The idler of a two-speed hand coil winder has a large and a small set of teeth. This piece has the small set and carries the large gear. Distances run along the axis from the large gear's inner face.
- Large gear: 70 teeth, 22 mm bore, from 0 to 9 mm.
- Bronze bush inside: 16.03 mm outside diameter, from 0 to 20 mm. A retaining clip 20 mm across lies at 20.2 mm.
- Driving gear: 68 teeth, module 1, 20°, at 50 mm centres. It slides in from the outer end at standstill and stops with its 8 mm face between 10.5 and 18.5 mm.
- Tooth load is 147 N, or 2.4 Nm, at up to 310 rpm. That torque goes on into the large gear. In the other speed the large gear presses sideways on this piece with 667 N.

50 mm centres with a 68-tooth driver call for 32 teeth. They run from the large gear's face at 9 mm to 18.5 mm, so the driver's whole 8 mm face lies within their length and the bush still stands 1.5 mm proud to meet the clip. Both gears have 1 mm bevels at the rim, which leave 6 mm in mesh at full tooth depth.

At the pitch line, where the bevels leave the whole 8 mm, 147 N gives about 440 MPa on the flanks, which C45 carries without hardening.

The two gears touch, and a hob cutting these teeth would run into the larger one. So this piece is hobbed alone and has a 22.03 mm spigot, 9 mm long, for the large gear to be pressed on. The end face of the toothed part forms the shoulder. A 16 mm bore takes the bush by a press fit and leaves 3 mm of wall in the spigot. The 667 N presses on that spigot with only 667 / (22 x 9) = 3.4 MPa. The rim is bevelled by 1 mm at both ends, and the outer bevel helps the driver to enter.

CAD program (CadQuery, mm):

```python
"""Idler pinion. z = 0 is the outer end of the teeth and z runs inward; the large gear's inner face is at z = 18.5."""

from math import acos, cos, radians, sin, tan
import cadquery as cq

MODULE, PRESSURE_ANGLE, BACKLASH = 1, 20, 0.08
IDLER_PINION_TEETH = 32
GEAR_W = 9
HIGH_W = 8
GEAR_BORE = 22
SIDE_GAP = 1.5
LEAD_IN = 1
IDLER_PINION_W = SIDE_GAP + HIGH_W
PRESS = 0.03
CHAMFER = 0.5
BUSH_D = 16


def tip_d(teeth):
    return MODULE * (teeth + 2)


teeth = IDLER_PINION_TEETH
width = IDLER_PINION_W
length = IDLER_PINION_W + GEAR_W
tip_r = tip_d(teeth) / 2
hub_r = (GEAR_BORE + PRESS) / 2
bore_r = BUSH_D / 2

pitch_r = MODULE * teeth / 2
base_r, root_r = pitch_r * cos(radians(PRESSURE_ANGLE)), pitch_r - 1.25 * MODULE


def involute(r):
    angle = acos(min(base_r / r, 1))
    return tan(angle) - angle


def flank(r, side):
    angle = side * (radians(90 / teeth) + BACKLASH / 2 / pitch_r + involute(r) - involute(pitch_r))
    return (r * cos(angle), r * sin(angle))


blank = (
    cq.Workplane("XZ")
    .polyline([
        (tip_r - LEAD_IN, 0),
        (tip_r, LEAD_IN),
        (tip_r, width - LEAD_IN),
        (tip_r - LEAD_IN, width),
        (hub_r, width),
        (hub_r, length - CHAMFER),
        (hub_r - CHAMFER, length),
        (bore_r + CHAMFER, length),
        (bore_r, length - CHAMFER),
        (bore_r, CHAMFER),
        (bore_r + CHAMFER, 0),
    ])
    .close()
    .revolve(360, (0, 0, 0), (0, 1, 0))
)

left, right = ([flank(pitch_r + h * MODULE, side) for h in (-0.95, 0, 1.15)] for side in (1, -1))
gap = (
    cq.Workplane("XY")
    .moveTo(*left[0])
    .threePointArc(left[1], left[2])
    .lineTo(*right[2])
    .threePointArc(right[1], right[0])
    .threePointArc((root_r, 0), left[0])
    .close()
    .extrude(width)
    .val()
)
gaps = (
    cq.Workplane("XY")
    .polarArray(0, 180 / teeth, 360, teeth)
    .eachpoint(lambda loc: gap.moved(loc))
)

result = blank.cut(gaps)
```
